A drone's motor hangs under a round arm. This part fills the space between the motor's flat top and the tube.

Datum: the motor's top face, on its shaft axis.
- The face is 33 mm across, with four M3 threads on a 25 mm circle, two in line with the arm and two across it.
- The arm is a 20 mm tube, its axis 14 mm above the face.
- Sleeves of 5 mm diameter come down through the arm on the in-line threads and stand on the motor's face. They carry the motor's bolts.
- The two threads across the arm are free for this part. Cap heads are 5.5 mm wide and 3 mm high.
- The shaft's end screw, 5.7 mm across, turns in the middle and stands 0.2 mm above the face.
- The rotor pushes up with 39 N and twists with 0.9 N·m.

40 a year.

Thrust presses the motor upward, so this piece mainly works in compression and needs a good seat more than strength. It is turned from 6061 to the motor's 33 mm. A ball mill then cuts the 20 mm trough for the arm.

It is 7 mm high. That leaves 4 mm under the tube and a seat 14 mm wide. The height is limited by the two screws that hold the saddle to the motor: their heads clear the arm by about 0.5 mm, and with a rim 3 mm higher they would touch it.

The in-line holes are 5.1 mm and fit round the sleeves. These stop the motor from turning under the arm: 0.9 N·m over 25 mm is 36 N on each. The cross holes are plain M3 clearance.

A 9 mm bore in the middle leaves the turning shaft screw free.

CAD program (FreeCAD, mm):

```python
"""Motor saddle. The origin is on the arm's axis, 14 above the motor's face; x runs along the arm, z up."""

import math
import FreeCAD as App
import Part
from FreeCAD import Vector

X = Vector(1, 0, 0)
Z = Vector(0, 0, 1)
CLEAR = {2.5: 2.7, 3: 3.2, 4: 4.3}  # close clearance holes
SLIDE_FIT = 0.1  # play of the in-line holes round the sleeves, on the diameter
ARM_D = 20
ARM_SLEEVE_D = 5
MOTOR_BOSS_D = 33
MOTOR_BOLTS = 25
BOSS_Z = -14
SADDLE_TOP = -7


def polar(r, angle):
    turn = math.radians(angle)
    return r * math.cos(turn), r * math.sin(turn)


MOTOR_SCREWS = [polar(MOTOR_BOLTS / 2, angle) for angle in (0, 180, 90, 270)]
SADDLE_HOLES = [(Vector(x, y, SADDLE_TOP), d)
                for screws, d in ((MOTOR_SCREWS[:2], ARM_SLEEVE_D + SLIDE_FIT), (MOTOR_SCREWS[2:], CLEAR[3])) for x, y in screws]

height = SADDLE_TOP - BOSS_Z
part = Part.makeCylinder(MOTOR_BOSS_D / 2, height, Vector(0, 0, BOSS_Z))
part = part.cut(Part.makeCylinder(9 / 2, height, Vector(0, 0, BOSS_Z)))
part = part.cut(Part.makeCylinder(ARM_D / 2, 2 * MOTOR_BOSS_D, -X * MOTOR_BOSS_D, X))
for at, d in SADDLE_HOLES:
    part = part.cut(Part.makeCylinder(d / 2, height, at, -Z))

result = part.removeSplitter()
Part.show(result)
```
